A lifting fork carriage slides 80 mm up and down a wall at 25 mm/s, and two shoes a truck keep it from leaving the wall. Measured from the carriage's heel plate, the wall is 28 mm away, and a steel rail on it has a lip from 8 to 18 mm. The lip is 10 mm wide and overhangs the rail's foot. The heel plate has two holes for M8 screws, 22 mm apart along the travel, on a line 10 mm outside the lip's edge. Braking a 1,000 kg load puts about 0.9 kN on each shoe, toward or away from the wall. Both sides are weldments and may be a few tenths out of true. Grease will be scarce. Make 400 a year.

The shoe must pull as well as push, so it hooks round the rail's lip. I mill it from phosphor bronze bar, which runs on steel with little grease.

The block is 29 x 40 x 27 mm and stops 1 mm short of the wall. Its slot is 10.6 mm wide for the 10 mm lip: 0.3 mm of play on each face, and 0.4 mm at the lip's edge, to absorb the warp of two weldments. Over the last 6 mm at each end the slot's walls flare by 1.5 mm, so that the shoe finds the lip and does not dig in when tilted.

The hook overlaps the lip by 9 mm along 28 mm of straight wall. There 0.9 kN gives 900/252 = 3.6 MPa, which is light for bronze. Two blind M8 threads, 16 mm deep, take screws from the heel side and leave the sliding faces whole.

The model, in build123d:

```python
"""Guide shoe."""

from build123d import *

PITCH = {3: 0.5, 4: 0.7, 5: 0.8, 6: 1, 8: 1.25, 10: 1.5, 12: 1.75}  # ISO 261 coarse
WALL_Y = 38
WALL_T = 12
WALL_BACK = WALL_Y + WALL_T
HEEL_Y = 78
GUIDE_X = 52
GUIDE_FOOT, GUIDE_H, GUIDE_LIP = 20, 20, 10
SHOE_X = 82
SHOE_L = 40
SHOE_SCREWS = (0, 22)
SHOE_TAP = 16
SHOE_SIDE_PLAY, SHOE_PLAY, SHOE_FLARE = 0.4, 0.3, (6, 1.5)  # on each side: room for the warp of two weldments


def grid(size, at=(0, 0)):
    """The corners of a rectangle of holes; a size of 0 gives a pair."""
    return [(at[0] + x, at[1] + y) for x in sorted({-size[0] / 2, size[0] / 2}) for y in sorted({-size[1] / 2, size[1] / 2})]


def on(place, spots, z=0):
    return [place * Pos(x, y, z) for x, y in spots]


def holes(places, d, depth=None):
    with Locations(*places):
        Hole(d / 2, depth)


def blind_taps(places, d, depth, pitch=None):
    """Blind threads; the core is drilled three pitches deeper."""
    pitch = pitch or PITCH[d]
    holes(places, d, depth)
    holes(places, round(d - pitch, 1), depth + 3 * pitch)


def outline(points, r=0):
    """A closed outline; its corners are rounded to r."""
    with BuildSketch() as sketch:
        with BuildLine():
            FilletPolyline(*points, radius=r, close=True) if r else Polyline(*points, close=True)
        make_face()
    return sketch.sketch if sketch.face().normal_at().Z > 0 else outline(points[::-1], r)


def slab(size, z0, z1, at=(0, 0), mode=Mode.ADD):
    with Locations((*at, (z0 + z1) / 2)):
        Box(*size, z1 - z0, mode=mode)


OVER = Rot(X=180)
LIP_X = GUIDE_FOOT / 2 + GUIDE_LIP
SHOE_FACE = GUIDE_X + LIP_X + SHOE_SIDE_PLAY - SHOE_X  # about its screws; z runs from the heel plate toward the wall
SHOE_HOOK = SHOE_FACE - GUIDE_LIP + 0.6
SHOE_BACK = 10
SHOE_H = HEEL_Y - WALL_BACK - 1
SHOE_SLOT_Z, SHOE_SLOT_HALF = HEEL_Y - WALL_BACK - GUIDE_H + GUIDE_LIP / 2, GUIDE_LIP / 2 + SHOE_PLAY


def shoe_wall(side):
    """One wall of the shoe's slot, flared at both ends, as (y, z) points."""
    run, flare = SHOE_FLARE
    return [(side * y, SHOE_SLOT_Z + side * (SHOE_SLOT_HALF + out)) for y, out in ((SHOE_L / 2, flare), (SHOE_L / 2 - run, 0), (run - SHOE_L / 2, 0), (-SHOE_L / 2, flare))]


with BuildPart() as part:
    slab((SHOE_BACK - SHOE_HOOK, SHOE_L), 0, SHOE_H, ((SHOE_BACK + SHOE_HOOK) / 2, 0))
    extrude(Plane.YZ.offset(SHOE_HOOK) * outline(shoe_wall(1) + shoe_wall(-1)), SHOE_FACE - SHOE_HOOK, mode=Mode.SUBTRACT)
    blind_taps(on(OVER, grid(SHOE_SCREWS)), 8, SHOE_TAP)

result = part.part
```
